- Holds an inductive overtravel switch beside the path of a moving steel flag, on a powder-coating lift.
- Datum: the flat face of the 12.7 mm steel plate that it stands on. One copy stands on the plate, one hangs below it.
- Switch: M18x1 barrel, held by two nuts 24 mm across flats and 4 mm thick.
- The switch's axis is parallel to the plate, 19 mm from it at one place and 31 mm at the other. It must be settable by at least 2.5 mm either way, and no nut may touch the plate.
- Load: the switch's own 45 g, shaken at each reversal, and a knock from a spanner.
- Dry powder dust. 400 a year.

Two heights and a setting range suggest one lug with a long slot, not two lugs with holes. The slot is 18.5 mm wide and 48 mm long, centred 31 mm from the plate, so the switch's axis can stand anywhere from 16.3 to 45.7 mm. That covers both places. At the lowest setting the nut's corners, 13.9 mm from its axis, still clear the plate by 2.4 mm.

The lug is 36 mm wide, which holds the nut's 27.7 mm corners with 4 mm to spare on each side. It is 62 mm high, leaving 7 mm of steel beyond the slot. I cut it from 4.76 mm mild steel by laser: flat, stiff enough to take a spanner, and thick enough to weld straight to the plate and be coated with it. The weld, a 3 mm fillet, goes round the two ends of the foot and no more than 8 mm in along each face: right across, it would stand higher than the 2.4 mm under the nuts and keep them from the lowest setting. The two free corners are rounded to 8 mm.

The model, in build123d:

```python
"""Switch lug."""

from functools import cache
from build123d import *

HEAVY = 4.76
LUG = (36, 62)
LUG_SLOT = (48, 18.5)


def rect(x0, x1, y0, y1, mode=Mode.ADD):
    with Locations(((x0 + x1) / 2, (y0 + y1) / 2)):
        Rectangle(abs(x1 - x0), abs(y1 - y0), mode=mode)


@cache
def make_switch_lug():
    """Its slot sets where an overtravel switch trips."""
    with BuildPart() as lug:
        with BuildSketch() as face:
            rect(-LUG[0] / 2, LUG[0] / 2, 0, LUG[1])
            fillet(face.vertices().group_by(Axis.Y)[-1], 8)
            with Locations((0, LUG[1] / 2)):
                SlotOverall(*LUG_SLOT, rotation=90, mode=Mode.SUBTRACT)
        extrude(amount=HEAVY)
    return lug.part


result = make_switch_lug()
```
